- Job: cover the lower end of a hip roll drive that hangs out of a robot's torso. It is visible between the legs' forks and carries no load beyond handling.
- Datum: the drive's roll axis.
- Drive: 24.7 mm wide, 32 long, reaching 12.35 below the axis, lower corners radius 9. A 13 mm boss stands out on the axis at each end.
- Hip link: turns round the drive, 15° inward and 45° outward. Its cheeks are 38.8 mm apart, and its end wall lies 18.6 from the axis.
- Torso frame: a ledge whose top is 12.8 above the axis. It starts 17.5 from the drive's middle, toward the robot's middle; ribs stand 22.6 away.
- The cover goes on from below before the drive enters the frame.
- Indoors; 20,000 a year, coloured.

Nothing loads this cover, so it is a coloured ABS moulding about 1.8 mm thick, and it needs no screws.

It is a cup that slides up over the drive's end. Slots 13.4 mm wide, open at the rim, pass the two bosses. A 2 mm tab reaches 20.5 mm from the drive's middle, 3 mm over the frame's ledge and short of the ribs. The ledge stops the cup from dropping and the drive stops it from rising, so it is trapped once the drive is in place.

Six ribs, 1.8 mm high, run round the outside. The link's end wall sets their limit: the corners are rounded so that the ribs stay within 17.5 mm of the axis, which leaves about 1 mm at every roll angle. Lengthwise the cup is 36.5 mm at its rim, about 1.1 mm clear of each cheek.

The sides taper by 0.6° so that cup and ribs leave the mould.

CAD program (CadQuery, mm):

```python
"""Hip cup. Ribbed cover of a hip roll servo's nose, upside down. Its tab lies on the frame's floor."""

import math
import cadquery as cq

WALL = 2
DRAFT = 2
SERVO_W = 24.7
SERVO_NOSE, SERVO_NOSE_R = SERVO_W / 2, 9
SERVO_FACE = 16
SERVO_BOSS_D = 13
SERVO_PLAY = 0.2
CASE_HALF = SERVO_FACE + SERVO_PLAY + WALL  # a shell round a servo
CUP_RIM, CUP_RIBS, CUP_RIB, CUP_TAB = 15, 6, 1.8, 8  # hip cup: rim above the axis, count and height of its ribs, length of its tab


def cup_shape(half_x, half_y, z0=0, y=0):
    """A block that is rounded like a servo's nose; the servo's axis lies along y at z = CUP_RIM."""
    return (
        cq.Workplane("XY", origin=(0, y, z0))
        .rect(2 * half_x + 0.5, 2 * half_y + 0.5)
        .extrude(CUP_RIM + half_x - z0, taper=0.6)
        .edges("|Y")
        .edges(">Z")
        .fillet(half_x - SERVO_NOSE + SERVO_NOSE_R)
    )


inside, pitch = SERVO_NOSE + SERVO_PLAY, 2 * SERVO_FACE / CUP_RIBS

cup = cup_shape(inside + WALL - 0.2, CASE_HALF - 0.2)
for k in range(CUP_RIBS):
    cup = cup.union(cup_shape(inside + WALL - 0.2 + CUP_RIB, 1, y=(k - (CUP_RIBS - 1) / 2) * pitch))

# tab, with round corners and draft
tab_length = inside + CUP_TAB
tab = (
    cq.Workplane("XY", origin=(tab_length / 2, 0, 0))
    .placeSketch(cq.Sketch().rect(tab_length, 4 * pitch).vertices().fillet(1))
    .extrude(WALL, taper=DRAFT)
)

# slot for the servo's boss: round at the axis, slightly wider towards the open side
boss_r, mouth_r, mouth_z = SERVO_BOSS_D / 2 + SERVO_PLAY, SERVO_BOSS_D / 2 + 0.8, -5
lean = math.asin((mouth_r - boss_r) / (CUP_RIM - mouth_z))
boss_x, boss_z = boss_r * math.cos(lean), CUP_RIM + boss_r * math.sin(lean)
mouth_x, mouth_end = mouth_r * math.cos(lean), mouth_z + mouth_r * math.sin(lean)
boss_slot = (
    cq.Workplane("XZ")
    .moveTo(mouth_x, mouth_end)
    .lineTo(boss_x, boss_z)
    .threePointArc((0, CUP_RIM + boss_r), (-boss_x, boss_z))
    .lineTo(-mouth_x, mouth_end)
    .close()
    .extrude(30, both=True)
)

cup = cup.union(tab).cut(cup_shape(inside, SERVO_FACE + SERVO_PLAY, -1)).cut(boss_slot)

result = cup
```
